The shell of a control cabinet hangs behind two columns, 550 mm apart and 650 mm over their outer faces, on M6 threads 133 mm below and 207 mm above its mid-height. Filled, it weighs 33 kg. Separate ends close it above and below, and a cover with an 18 mm wide seal closes the back, to IP54. Inside, a panel stands on studs 480 x 500 mm apart; its devices and their leads reach 224 mm from the columns. The left wall takes, at (distance from the columns, height from the middle) in mm: a screen body 118 x 92 at (125, 215); a main switch of 43 at (60, 105); 22 mm buttons at (140, 110) and (195, 110); 24 mm sockets at (70, -240), (99, 45) and (150, 68); a cable entry 15 x 191 at (55, -70); valves at (185, -30) and (115, -70); an air regulator at (178, -200). Their M4 screws stand, across x up, 130 x 104 mm apart at the screen and 48 x 48 at the switch; 36 across at each socket and 56 across at the regulator; 212 up at the cable entry and 56 up at each valve. Earth leads go to an M5 stud in the same wall at (120, -270), and through the front to an M5 thread in the left column, 280 mm left of the middle and 235 mm below mid-height. Forty a year.

One folded sheet can be front and both side walls, which leaves no seam along the upright corners for dust to find. I cut it from 2 mm DC01 with every opening in the same laser program, and bend it four times: two corners and two inward lips.

It is 650 mm wide, flush with the columns, and 600 mm high. At 233 mm deep it leaves 7 mm between the outermost leads and the lips. The lips are 22 mm wide, so the 18 mm seal lies fully on them, and they stiffen the open edges.

Two millimetres is too thin for a good M4 thread, so lips and left wall get 5.4 mm holes for pressed-in nuts. At the three sockets such nuts would stand too near the opening: 5.75 mm from centre to edge, where one needs about 7, so pressing would bulge the edge and weaken the nut's hold. These six holes are therefore 4.5 mm, for M4 screws with loose nuts, which a spanner holds from inside. The screen's opening is 119 x 93 mm and the switch's 45 mm, each a little larger than its body; the flanges cover the gap. Four 9 mm holes hang the shell on the columns. With 33 kg about 120 mm out, the upper pair pulls only some 115 N. The ends are welded on before painting, and the seats of the two earth lugs are masked.

CAD program (CadQuery, mm):

```python
"""Cabinet shell."""

import cadquery as cq

SIDES = (-1, 1)
CLINCH_HOLE = 5.4  # for M4 self-clinching nuts
SOCKET_HOLE = 4.5  # for M4 screws with loose nuts: too near the sockets' openings for self-clinching ones
COLUMN_X = 275
CABINET, CABINET_Z, CABINET_T, CABINET_LIP = (650, 233, 600), 1103, 2, 22
CABINET_BOLTS = (970, 1310)
CABINET_COVER_SCREWS = [(s * 311, z) for s in SIDES for z in (-260, 0, 260)]
RESET_AT, LINE_SOCKET_AT, SAFETY_SOCKET_AT = (195, 110), (99, 45), (150, 68)  # on the left wall
SCREEN_AT, STOP_BUTTON_AT, SWITCH_AT, GLANDS_AT, INLET_AT = (125, 215), (140, 110), (60, 105), (55, -70), (70, -240)  # on the left wall
REGULATOR_AT, DUMP_VALVE_AT, VALVE_AT = (178, -200), (115, -70), (185, -30)  # on the left wall
SCREEN_SCREWS, SWITCH_SCREWS, GLAND_SCREWS, VALVE_SCREWS, REGULATOR_SCREWS, INLET_SCREWS = (130, 104), (48, 48), (0, 212), (0, 56), (56, 0), (36, 0)
GLAND_OPENING = (16, 192)
PANEL_STUDS = (480, 500)
EARTH_AT = {"shell": (120, -270), "column": (-280, 868)}


def grid(size, x=0, y=0):
    return sorted({(x + i * size[0] / 2, y + j * size[1] / 2) for i in SIDES for j in SIDES})


SOCKETS_AT = (INLET_AT, LINE_SOCKET_AT, SAFETY_SOCKET_AT)
CABINET_BOLT_HOLES = [(s * COLUMN_X, z - CABINET_Z) for s in SIDES for z in CABINET_BOLTS]
CABINET_FITTING_HOLES = (grid(SCREEN_SCREWS, *SCREEN_AT) + grid(SWITCH_SCREWS, *SWITCH_AT) + grid(GLAND_SCREWS, *GLANDS_AT)
                         + grid(REGULATOR_SCREWS, *REGULATOR_AT))
CABINET_SOCKET_HOLES = [p for centre in SOCKETS_AT for p in grid(INLET_SCREWS, *centre)]
CABINET_VALVE_HOLES = grid(VALVE_SCREWS, *VALVE_AT) + grid(VALVE_SCREWS, *DUMP_VALVE_AT)

width, depth, height = CABINET


def holes(plane, origin, d, points):
    """Cutters for round holes through one sheet."""
    return cq.Workplane(plane, origin=origin).pushPoints(points).circle(d / 2).extrude(CABINET_T)


def opening(centre, size, radius):
    """Cutter for a rounded rectangular opening in the left wall."""
    shape = cq.Sketch().rect(*size).vertices().fillet(radius)
    return cq.Workplane("YZ", origin=(-width / 2, 0, 0)).center(*centre).placeSketch(shape).extrude(CABINET_T)


# The folded sheet: the inner radius is its thickness
inside = (
    cq.Workplane("XY")
    .box(width - 2 * CABINET_T, depth - 2 * CABINET_T, height, centered=(True, False, True))
    .edges("|Z").fillet(CABINET_T)
    .translate((0, CABINET_T, 0))
)
mouth = (
    cq.Workplane("XY")
    .box(width - 2 * CABINET_LIP, 2 * CABINET_T, height, centered=(True, False, True))
    .translate((0, depth - 1.5 * CABINET_T, 0))
)
piece = (
    cq.Workplane("XY")
    .box(width, depth, height, centered=(True, False, True))
    .edges("|Z").fillet(2 * CABINET_T)
    .cut(inside)
    .cut(mouth)
)

# Left wall
piece = piece.cut(opening(SCREEN_AT, (119, 93), 1)).cut(opening(GLANDS_AT, GLAND_OPENING, 3))
for d, points in (
    (CLINCH_HOLE, CABINET_FITTING_HOLES + CABINET_VALVE_HOLES),
    (SOCKET_HOLE, CABINET_SOCKET_HOLES),
    (5, [EARTH_AT["shell"]]),
    (22.5, [STOP_BUTTON_AT, RESET_AT]),
    (45, [SWITCH_AT]),
    (24.5, list(SOCKETS_AT)),
):
    piece = piece.cut(holes("YZ", (-width / 2, 0, 0), d, points))

# Back
for d, points in (
    (9, CABINET_BOLT_HOLES),
    (7.1, grid(PANEL_STUDS)),
    (7, [(EARTH_AT["column"][0], EARTH_AT["column"][1] - CABINET_Z)]),
):
    piece = piece.cut(holes("XZ", (0, CABINET_T, 0), d, points))

# Lips
piece = piece.cut(holes("XZ", (0, depth, 0), CLINCH_HOLE, CABINET_COVER_SCREWS))

result = piece
```
